- A hollow stub axle on the idle side of a robot's elbow. The elbow turns with it inside a bearing in the arm's cheek, and a harness about 15 mm thick passes through, twisting and shifting as the joint turns 240°.
- Datum: the seat in the elbow housing, a 78 mm bore 9 mm deep, with four M4 threads on a 68 mm circle. A 58 mm cable way opens behind it. Distances count outward from the seat's floor.
- Lip seal 50 × 65 × 5 mm: from 11.5 to 16.5 mm.
- Bearing 50 × 65 × 7 mm: from 17 to 24 mm. Bearing and seal must slide off with the cheek, by hand.
- Radial load at the bearing: 1.25 kN when the drive pushes on its end stop, once 8 kN in a runaway.
- Coolant mist reaches the seal. 500 a year.

The bearing's 50 mm bore limits the outside, and the harness wants all the room inside. I bore the axle to 42 mm, which leaves a 4 mm wall. Strength allows it: 8 kN at 13.5 mm from the root of the seat makes 108 N m, and a 50/42 mm tube of 6,160 mm³ section modulus sees 18 MPa. Both mouths of the bore are rounded to a 2 mm radius, because the corners of a plain 0.5 mm chamfer can chafe the harness as it shifts. The wall has room for that: at the outer end, 1.5 mm of flat face is left between the radius and the seat's own chamfer.

One ground length of 17 mm, 49.97 mm across, serves both seal and bearing. The 0.03 mm of play lets them slide off with the cheek, and lets the bearing find its own place along the axle. A 54 mm collar, 3 mm long, stands behind it.

The 4 mm flange fits the elbow's bore with 0.04 mm of play, and four M4 hold it. It is bedded in flange sealant, because the mist reaches this joint too and would creep under it into the elbow. The screws' threads run through into the elbow as well, so they are set with thread locker, which seals them.

I turn it from C45. Flange and seat are cut in one chucking so that they run true, and the seat is then ground. Nickel keeps rust off the seal's track.

The part in CadQuery (millimetres):

```python
"""J3 journal."""

import cadquery as cq

SLIP = 0.04
LEAD_IN = 0.5
FLOAT = 0.03  # off a journal on which its bearing floats
CLEARANCE = {3: 3.4, 4: 4.5, 5: 5.5, 6: 6.6, 8: 9, 10: 11}
BEARING_J3_IDLE = (50, 65, 7)
JOURNAL_FLANGE = 4
IDLE_Y = -64
J3_JOURNAL_Y = -47
J3_JOURNAL_D = 78
J3_JOURNAL_PCD = 68
MOUTH_R = 2  # at both mouths of the bore, where a chamfer's corners can chafe the harness

# A hollow stub axle: flange, collar, and the seat from which seal and bearing slide off with the cheek.
flange_r = (J3_JOURNAL_D - SLIP) / 2
collar_r = (BEARING_J3_IDLE[0] + 4) / 2
seat_r = (BEARING_J3_IDLE[0] - FLOAT) / 2
bore = 42
collar_top = JOURNAL_FLANGE + 3
length = J3_JOURNAL_Y - IDLE_Y + BEARING_J3_IDLE[2]

# The (radius, z) outline, with a lead-in on every edge.
outline = [
    (bore / 2, 0),
    (flange_r - LEAD_IN, 0),
    (flange_r, LEAD_IN),
    (flange_r, JOURNAL_FLANGE - LEAD_IN),
    (flange_r - LEAD_IN, JOURNAL_FLANGE),
    (collar_r, JOURNAL_FLANGE),
    (collar_r, collar_top - LEAD_IN),
    (collar_r - LEAD_IN, collar_top),
    (seat_r, collar_top),
    (seat_r, length - LEAD_IN),
    (seat_r - LEAD_IN, length),
    (bore / 2, length),
]

piece = (
    cq.Workplane("XZ")
    .polyline(outline)
    .close()
    .revolve(360, (0, 0), (0, 1))
    .edges(cq.selectors.RadiusNthSelector(0))
    .fillet(MOUTH_R)
)

screws = (
    cq.Workplane("XY")
    .polarArray(J3_JOURNAL_PCD / 2, 45, 360, 4)
    .circle(CLEARANCE[4] / 2)
    .extrude(JOURNAL_FLANGE + 0.5)
)

result = piece.cut(screws)
```
